A left-handed propeller is needed for an underwater thruster: at 2,000 rpm and 0.32 N m, with peaks of 0.5 N m, it should push about 26 N in fresh water with silt, and it must also work in reverse. Taking the hub's front face as zero, it fits over a driven cup that is 20 mm across up to 6 mm, 36 mm to 10 mm and 40 mm to 46.5 mm, with three M3 threads in the step at 6 mm on a 29 mm circle and three 3 mm flushing holes midway between them. It turns in a duct of 88 mm bore, ahead of a fixed body 44 mm across that starts at 47.5 mm, and 6 are needed a year.

The hub follows the 44 mm body behind it, so the water meets no step. Over the 40 mm cup that leaves a wall of only 1.8 mm, which is enough because three M3 screws carry the torque at the 6 mm thick front. Their heads are sunk 3 mm, and the flushing holes run through. The hub ends 1 mm short of the fixed body.

Five blades reach 86 mm, with 1 mm to the duct. A push of 26 N through the free ring of 0.00456 m2 needs a jet of sqrt(26 / 4.56) = 2.4 m/s. A pitch of 90 mm advances 3.0 m/s at 2,000 rpm, which allows 20 % slip.

The blade sections are the same at both edges, so the propeller also works in reverse. They thin from about 2.6 mm at the hub to 1.6 mm at the tip; 5 N per blade bends the root with only about 2 MPa.

Six a year can't pay for a mould, and powder printing in tough PA12 makes the twisted blades and the stepped bore in one piece.

The part in FreeCAD (millimetres):

```python
"""Left propeller."""

import math
import FreeCAD as App
import Part
from FreeCAD import Vector

CLEARANCE = {2.5: 2.9, 3: 3.4, 4: 4.5, 5: 5.5, 8: 9}
CAN_D = 44
MAGNET_END = 46.5
HUB_END, HUB_NOSE, HUB_PLAY = MAGNET_END, 10, 0.35
CARRIER_NOSE, CARRIER_WEB, CARRIER_D, CARRIER_STEPS = 20, 36, 40, (6, 10)
HUB_CIRCLE = 29
HUB_SCREWS = 3
HUB_HEAD_BORE = 6
HUB_SEAT = 3
FLUSH_D = 3
PROPELLER_D, PROPELLER_PITCH, BLADES, BLADE_AT = 86, 90, 5, 27
BLADE_SECTIONS = [(18, 26, 2.8), (31, 34, 2.2), (44, 38, 1.6)]  # radius, chord, thickness

ORIGIN, X_AXIS, Z_AXIS = Vector(0, 0, 0), Vector(1, 0, 0), Vector(0, 0, 1)


def circle_points(diameter, count, start=0):
    return [(diameter / 2 * math.cos(a), diameter / 2 * math.sin(a)) for a in (math.radians(start + 360 * k / count) for k in range(count))]


def blade_section(radius, chord, thickness):
    """The slot-shaped outline across the blade, pitched about the blade's axis."""
    r = thickness / 2
    y = chord / 2 - r
    low, high = BLADE_AT - r, BLADE_AT + r
    a, b = Vector(radius, -y, low), Vector(radius, y, low)
    c, d = Vector(radius, y, high), Vector(radius, -y, high)
    wire = Part.Wire([
        Part.LineSegment(a, b).toShape(),
        Part.Arc(b, Vector(radius, chord / 2, BLADE_AT), c).toShape(),
        Part.LineSegment(c, d).toShape(),
        Part.Arc(d, Vector(radius, -chord / 2, BLADE_AT), a).toShape(),
    ])
    pitch = hand * math.degrees(math.atan(PROPELLER_PITCH / (2 * math.pi * radius)))
    return wire.rotated(Vector(radius, 0, BLADE_AT), X_AXIS, pitch)


HUB_HOLES, FLUSH_HOLES = circle_points(HUB_CIRCLE, HUB_SCREWS), circle_points(HUB_CIRCLE, HUB_SCREWS, 180 / HUB_SCREWS)
hand = -1

# The cylinders' seams are turned to -x, clear of the blades.
blade = Part.makeLoft([blade_section(*section) for section in BLADE_SECTIONS], True, False, False, 8)
blade = blade.common(Part.makeCylinder(PROPELLER_D / 2, HUB_END).rotated(ORIGIN, Z_AXIS, 180))

nose, web, cup = (d + HUB_PLAY for d in (CARRIER_NOSE, CARRIER_WEB, CARRIER_D))
bores = [(nose, 0), (web, CARRIER_STEPS[0]), (cup, CARRIER_STEPS[1] - 0.4)]  # diameter, start; all open at the top

propeller = Part.makeCylinder(CAN_D / 2, HUB_END).rotated(ORIGIN, Z_AXIS, 180)
nose_edge = [e for e in propeller.Edges if abs(e.CenterOfMass.z) < 1e-6]
propeller = propeller.makeFillet(HUB_NOSE, nose_edge)
propeller = propeller.fuse([blade.rotated(ORIGIN, Z_AXIS, 360 * k / BLADES) for k in range(BLADES)])

for diameter, z in bores:
    propeller = propeller.cut(Part.makeCylinder(diameter / 2, HUB_END - z, Vector(0, 0, z)))
for x, y in HUB_HOLES:
    propeller = propeller.cut(Part.makeCylinder(HUB_HEAD_BORE / 2, HUB_SEAT, Vector(x, y, 0)))
    propeller = propeller.cut(Part.makeCylinder(CLEARANCE[3] / 2, CARRIER_STEPS[0], Vector(x, y, 0)))
for x, y in FLUSH_HOLES:
    propeller = propeller.cut(Part.makeCylinder(FLUSH_D / 2, HUB_END, Vector(x, y, 0)))

result = propeller
Part.show(result)
```
